A video module in a closed plastic robot head turns up to 1.2 W into heat, most of it in one chip 12 mm square. This part spreads that heat into the air around it. From the chip's centre, sockets taller than the chip begin 14.5 mm to one side, 12 mm in front and 16 mm behind. The board itself is 38 mm square and sheds some heat too. There is no fan and no screw hole near the chip. 10,000 a year.

The sockets leave room for a plate of roughly 29 × 24 mm, and the chip alone has only 144 mm² of face. I bend a channel from 0.91 mm aluminium 5052: a base 28 × 22 mm with both ends turned up 9 mm. It fits between the sockets, and the upturned ends add surface where the sides are blocked. It offers about 1,450 mm² to open air. Together with the board's uncovered 2,270 mm², and at 10 W/m²K, 1.2 W means a rise of about 32 K; this is to be tested in a closed head. With no screw near the chip, the base is glued on. The bends have an inside radius of one thickness, which this alloy takes. A 3 mm hole lies beside the chip. A progressive die pierces, bends and cuts it off in one pass.

The model, in CadQuery:

```python
"""Heat spreader. Stuck on the video chip"""

import cadquery as cq

SPREADER, SPREADER_T, SPREADER_HOLE = (28, 22, 9), 0.91, (7.5, 3)

(long, wide, high), t = SPREADER, SPREADER_T

channel = (
    cq.Workplane("XY", origin=(0, 0, t))
    .box(long - 2 * t, wide, high - t, centered=(True, True, False))
    .edges("|Y and <Z")
    .fillet(t)
)
hole = cq.Workplane("XY").center(0, SPREADER_HOLE[0]).circle(SPREADER_HOLE[1] / 2).extrude(2)

result = (
    cq.Workplane("XY")
    .box(long, wide, high, centered=(True, True, False))
    .edges("|Y and <Z")
    .fillet(2 * t)
    .cut(channel)
    .cut(hole)
)
```
